Inside a robot's torso a linear drive stands upright and swings a leg sideways. This wall braces the drive against the torso's front and rear plates. Places are (rearward, up) in mm from the drive's axis at its underside.

- Drive's side: M5 at (-12, 5), (28, 5), (-12, 268), (28, 268); a 4 mm dowel at (8, 5).
- Rear plate's inner face at 40: M5 at heights -80, -44, 94, 256.
- Front plate's inner face at -154: M5 at 247 and 271.
- Cable clip, M4 at (22, -60).
- The drive pushes or pulls with 2,500 N; 620 N of it must reach the front plate.
- Another drive swings through the space in front of -29 and below 230. A circuit board on the front plate stands under the wall's front end and reaches up to 236. A bearing flange needs everything below -92.
- One for each leg, left and right: 10 a year.

The free space leaves a gallows: a post down the rear plate and an arm over the swinging drive to the front plate.

The screws into both plates enter the wall's edges, so the thickness follows from them. 8 mm leaves 1.5 on each side of an M5 thread. With those threads at mid-thickness the same piece fits both legs.

The arm is 38 high, with triangular windows between edge bars of 6. Where it meets the post, 119 from the front plate, the bars stand 32 apart between centres: 620 x 119 / 32 = 2,300 N, or 48 MPa in 6 x 8. That suits 6061-T6.

The post narrows to 18 at its foot and ends at -90, just over the flange. Laser cutting gives the outline and windows; the holes are drilled, reamed and tapped in a jig.

The model, in FreeCAD:

```python
"""Side wall. A gallows on the outer end of each abduction actuator, whose y and z are its x and y. The post takes the actuator's force down the rear frame
to the trunnion, and the arm takes the front trunnion's share across to the front frame"""

import math

import FreeCAD as App
import Part
from FreeCAD import Vector

PITCH = {3: 0.5, 4: 0.7, 5: 0.8, 6: 1, 8: 1.25, 10: 1.5}
CLEAR = {3: 3.4, 4: 4.5, 5: 5.5}
DOWEL_D = 4
THREAD_L = 12.5
BLOCK_BACK = 40
FOOT_T = 10
HEAD_Z = 262
HEAD_T = 16
HEAD_WING = 12
HEAD_TOP = HEAD_Z + HEAD_T
SIDE_SCREWS = (-12, 28)
WALL_DOWEL = 8
ABDUCTOR_Y = 72
FRAME_FRONT = -82
WALL_T, WALL_BAR, WALL_FOOT, WALL_ARM = 8, 6, -90, 240  # side walls; heights are along the abduction actuators
WALL_REAR_SCREWS, WALL_FRONT_SCREWS = (-80, -44, 94, 256), (247, 271)
WALL_CLIP = (22, -60)
X, Z = Vector(1, 0, 0), Vector(0, 0, 1)


def rounded(corners, r=0):
    """A face from corners (x, y, radius); a corner without a radius takes r."""
    points = [Vector(c[0], c[1], 0) for c in corners]
    arcs = []
    for i, p in enumerate(points):
        radius = corners[i][2] if len(corners[i]) > 2 else r
        u = (points[i - 1] - p).normalize()
        v = (points[(i + 1) % len(points)] - p).normalize()
        half = u.getAngle(v) / 2
        setback = radius / math.tan(half)
        middle = p + (u + v).normalize() * (radius / math.sin(half) - radius)
        arcs.append((p + u * setback, middle, p + v * setback))
    edges = []
    for i, arc in enumerate(arcs):
        edges.append(Part.LineSegment(arcs[i - 1][2], arc[0]).toShape())
        edges.append(Part.Arc(*arc).toShape())
    return Part.Face(Part.Wire(edges))


def bore(d, depth, origin, z=Z):
    """A hole's cylinder, from origin down against z."""
    return Part.makeCylinder(d / 2, depth, origin, z * -1)


def tapped(d, depth, origin, z=Z):
    """A blind thread, and the tap drill's hole under it."""
    return [bore(d, depth, origin, z), bore(d - PITCH[d], depth + 3 * PITCH[d], origin, z)]


BLOCKS_Z = (FOOT_T / 2, HEAD_Z + HEAD_WING / 2)


def rail_holes(foot, thickness, dowels):
    """For an actuator whose foot block's underside lies at foot."""
    holes = [bore(CLEAR[5], thickness, Vector(y, foot + z, thickness)) for y in SIDE_SCREWS for z in BLOCKS_Z]
    holes += [bore(DOWEL_D, thickness, Vector(y, foot + BLOCKS_Z[0], thickness)) for y in dowels]
    return holes


front, back, end = SIDE_SCREWS[0] - 7, BLOCK_BACK, FRAME_FRONT - ABDUCTOR_Y
near, far, low, high = front + WALL_BAR, back - WALL_BAR, WALL_ARM + WALL_BAR, HEAD_TOP - WALL_BAR
post_windows = [[(-13, -2), (4, -38), (far, -38), (far, -2)], [(-10, 12), (far, 12), (far, 94)], [(near, 19), (24, 88), (24, 99), (near, 212)],
                [(far, 94), (far, 250), (16, 252), (-14, 233)]]
arm_windows = [[(-138, low), (-112, low), (-138, 268)], [(-133, high), (-73, high), (-102, low)], [(-92, low), (-36, low), (-62, high)], [(-46, 264), (-19, 241), (15, 261)]]

wall = rounded([(back, WALL_FOOT, 1), (back, HEAD_TOP, 1), (end, HEAD_TOP, 1), (end, WALL_ARM, 1), (front - 16, WALL_ARM, 10), (front, WALL_ARM - 16, 10), (front, -4, 20), (22, WALL_FOOT, 4)]).extrude(Z * WALL_T)
cuts = [rounded(corners, 3.5).extrude(Z * WALL_T) for corners in post_windows + arm_windows]
cuts += rail_holes(0, WALL_T, [WALL_DOWEL])
cuts.append(bore(4, WALL_T, Vector(*WALL_CLIP, WALL_T)))
for z in WALL_REAR_SCREWS:
    cuts += tapped(5, THREAD_L, Vector(back, z, WALL_T / 2), X)
for z in WALL_FRONT_SCREWS:
    cuts += tapped(5, THREAD_L, Vector(end, z, WALL_T / 2), X * -1)
for tool in cuts:
    wall = wall.cut(tool)

result = wall
Part.show(result)
```
